An upright post stands on the deck of a bench instrument, which is stainless sheet only 2 mm thick. A hand-tightened clamp pulls on the post. This part lies against the deck's underside and keeps the sheet from buckling there. Positions are from the middle of the post's foot.

- Post foot: 45 mm wide, 12 mm deep
- Two M5 x 16 screws come up through part and deck into the post, 12 mm to the left and right; at least 7.5 mm of each must reach the post's thread
- Pull on the post: up to 250 N forward, 105 mm above the deck, which makes 26 N m
- Free underside: 52 mm to each side, 125 mm forward, 150 mm to the rear
- Water spills and 70% ethanol
- 300 a year, with no budget for press tools

The pull tips the post forward, so the bar runs fore and aft: 200 mm long, with the screws at its middle, and 42 mm wide.

If half of the 26 N m goes each way, the section through the two 5.5 mm holes sees 13,000 / (31 x 6²/6) = 70 MPa. Stainless 304 yields at about 210 MPa. A strip of 2 mm sheet of the same width would see nine times as much, which is why the deck needs help. The front half takes its share only because the bar is welded to the deck: on the screws alone its front end would drop away from the sheet, and the rear half would take all 26 N m and see 140 MPa.

The thickness of 6 mm also suits the screws: 16 less 6 and 2 leaves 8 mm in the post.

The bar is laser cut from 304 plate. That needs no tool at 300 a year, and the steel resists spills and can be welded to a stainless deck. TIG seams hold it there, out to its front end.

The model, in FreeCAD:

```python
"""Post backing. Z = 0 is its top face, against the deck's underside, 2 mm below the post's foot."""

import FreeCAD as App
import Part
from FreeCAD import Vector

M5 = 5.5
BACKING_T = 6
POST_BACKING = (42, 200)
POST_SCREW_X = 12


def holes(d, depth, *places):
    return [Part.makeCylinder(d / 2, depth, Vector(x, y, -depth)) for x, y in places]


size = POST_BACKING
d = M5
places = [(x, 0) for x in (-POST_SCREW_X, POST_SCREW_X)]

bar = Part.makeBox(*size, BACKING_T, Vector(-size[0] / 2, -size[1] / 2, -BACKING_T))
corners = [e for e in bar.Edges if e.BoundBox.ZLength > BACKING_T / 2]
bar = bar.makeFillet(2, corners)
bar = bar.cut(holes(d, BACKING_T, *places))

result = bar
Part.show(result)
```
